- Connects a spill tray's drain to a waste hose of 10 mm bore, which hangs straight down.
- The tray is polypropylene. Its drain is a plain 10 mm hole through an ear 16 mm wide; a 6 mm gutter feeds it, with its floor 2.5 mm above the ear's underside.
- Taking the hole's axis and the ear's underside as datum: the bench is 67 mm below, and the case's rounded corner stands 10 mm from the axis.
- Liquid: dilute acid and water, running by gravity only. No puddle may stay behind at the hole.
- Load: the hose's weight and a hand pushing it on.
- The joint to the tray must not leak and is never undone.
- 200 a year.

A joint that never leaks and never opens suggests welding, and polypropylene welds to the polypropylene tray. The nozzle is round throughout, so I turn it from bar in one chucking; a mould isn't worth it for 200.

A flange of 14 mm by 2 mm gives the weld its face against the underside. It fits the 16 mm ear and stays 3 mm from the case's corner. A 10 mm pilot centres it in the hole. The pilot is 2 mm high, so its rim lies 0.5 mm under the gutter's floor and dams nothing.

Below, a 10 mm stem takes the hose. Its end tapers from 9 mm up to an 11 mm ridge, which stretches the hose by 1 mm and holds it. The bore is 7 mm right through, leaving 1.5 mm of wall in the stem and 1 mm at the tip. The nozzle hangs 16 mm down, so 51 mm remains for the hose to turn away.

The model, in build123d:

```python
"""Drain nozzle. Takes the tray's waste hose; it is welded into the ear from below, and its origin is on its flange"""

from build123d import *

UP = (0, 0, 1)
LEAD_IN = 0.4
NOZZLE_D, NOZZLE_BORE, NOZZLE_RIDGE, NOZZLE_CONE, NOZZLE_L = 10, 7, 11, 6, 16  # for a waste hose of 10 mm bore
NOZZLE_FLANGE, NOZZLE_FLANGE_T, NOZZLE_PILOT = 14, 2, 2
HANG = (Align.CENTER, Align.CENTER, Align.MAX)
CUT = Mode.SUBTRACT


def facing(spot, out, x=None):
    """A place at spot whose z looks along out."""
    return Location(Plane(spot, x_dir=x, z_dir=out))


def turned(outline):
    """An outline of (radius, z), revolved about z."""
    with BuildSketch(Plane.XZ) as sketch:
        Polygon(*outline, align=None)
    revolve(sketch.sketch, Axis.Z)


def bore(spots, out, d, depth, lead=0):
    """Holes into the face that looks along out, with a 45 degree lead-in."""
    with Locations(*[facing(spot, out) for spot in spots]):
        Cylinder(d / 2, depth, align=HANG, mode=CUT)
        if lead:
            Cone(d / 2, d / 2 + lead, lead, align=HANG, mode=CUT)


r, flange_r, ridge = NOZZLE_D / 2, NOZZLE_FLANGE / 2, NOZZLE_CONE - NOZZLE_L
with BuildPart() as part:
    turned([
        (0, -NOZZLE_L), (r - 0.5, -NOZZLE_L), (NOZZLE_RIDGE / 2, ridge), (r, ridge), (r, -NOZZLE_FLANGE_T), (flange_r, -NOZZLE_FLANGE_T), (flange_r, 0),
        (r, 0), (r, NOZZLE_PILOT - LEAD_IN), (r - LEAD_IN, NOZZLE_PILOT), (0, NOZZLE_PILOT),
    ])
    bore([(0, 0, NOZZLE_PILOT)], UP, NOZZLE_BORE, NOZZLE_PILOT + NOZZLE_L)

result = part.part
```
